Background: in a depalletizer, two long pusher bars close on a layer of empty glass bottles to steady it. This part is what touches the glass.

Requirements:
- Cover the front of an aluminium bar, 1,200 mm long and 60 mm high.
- The bar has tapped M5 holes on its centre line, 150 and 430 mm to each side of its middle.
- A cylinder pushes the bar with 295 N. The bottles may slide along the face as they settle.
- Neither the glass nor its print may be scratched, and nothing hard may stand proud.
- With the bar drawn back, its front is 573 mm from the middle of the stack. A leaning stack can reach out to 530 mm.
- Broken glass will score the face, so a fitter must be able to change it on the machine.
- 40 a year.

Glass must meet something softer than itself that it can also slide on. HDPE does both, and comes as strip that is easily sawn, drilled and milled. Rubber would cushion better, but it would drag the bottles as they settle.

The face matches its bar at 1,200 × 60 mm, so no metal edge is left bare. One countersunk hole and three countersunk slots match the bar's tapped holes at 150 and 430 mm from the middle.

Four round holes would leave the plastic no room to grow. HDPE gains about 0.15 mm per metre and kelvin, and aluminium 0.023. In a hall 20 K warmer, the face outgrows the bar by 0.86 × 0.127 × 20 = 2.2 mm between its outer screws, and could then bow out toward the bottles. So only one hole at 150 mm is round, and the other three are countersunk slots, 5 mm longer than wide, along the face. The farthest slot is 580 mm from the round hole and needs 0.58 × 0.127 × 20 = 1.5 mm; it gives 2.5 mm each way. The screws in the slots are set just slack, with medium thread locker.

Thickness follows from the screw heads. An M5 countersink, sunk 0.3 mm below the surface, takes about 3.2 mm. In 8 mm of plastic that leaves 4.8 mm under the head to hold the face. Only 0.3 mm may wear away before glass meets a screw head, so the face must be changed by then. The drawn-back face then stands 565 mm from the middle, 35 mm clear of the worst stack.

Four screws from the front release it, with the bar left in place.

CAD program (CadQuery, mm):

```python
"""Long face."""

import cadquery as cq

CLEAR = {4: 4.5, 5: 5.5, 6: 6.6, 8: 9, 10: 11, 12: 13.5, 14: 15.5, 16: 17.5}  # ISO 273
BAR = (60, 20)
BAR_FACE_T = 8
LONG_BAR = 1200
FACE_SCREWS = (-430, -150, 150, 430)
FIXED_SCREW = FACE_SCREWS[1]  # the only one in a round hole
FACE_SLOT = 5  # lets the face grow and shrink: the screws in the slots are set just slack, with thread locker


def seat_mouth(d):
    """Of the seat for an ISO 10642 screw, 0.3 below the face."""
    return 2.24 * d + 0.6


length = LONG_BAR

result = (
    cq.Workplane("XY")
    .box(length, BAR[0], BAR_FACE_T, centered=(True, True, False))
    .faces(">Z")
    .workplane(origin=(0, 0, BAR_FACE_T))
    .pushPoints([(x, 0) for x in FACE_SCREWS if x != FIXED_SCREW])
    .slot2D(FACE_SLOT + CLEAR[5], CLEAR[5])
    .cutThruAll()
    .faces(">Z")
    .edges(cq.selectors.BoxSelector((-500, -10, BAR_FACE_T - 1), (500, 10, BAR_FACE_T + 1)))
    .chamfer((seat_mouth(5) - CLEAR[5]) / 2)
    .faces(">Z")
    .workplane(origin=(0, 0, BAR_FACE_T))
    .pushPoints([(FIXED_SCREW, 0)])
    .cskHole(CLEAR[5], seat_mouth(5), 90)
)
```
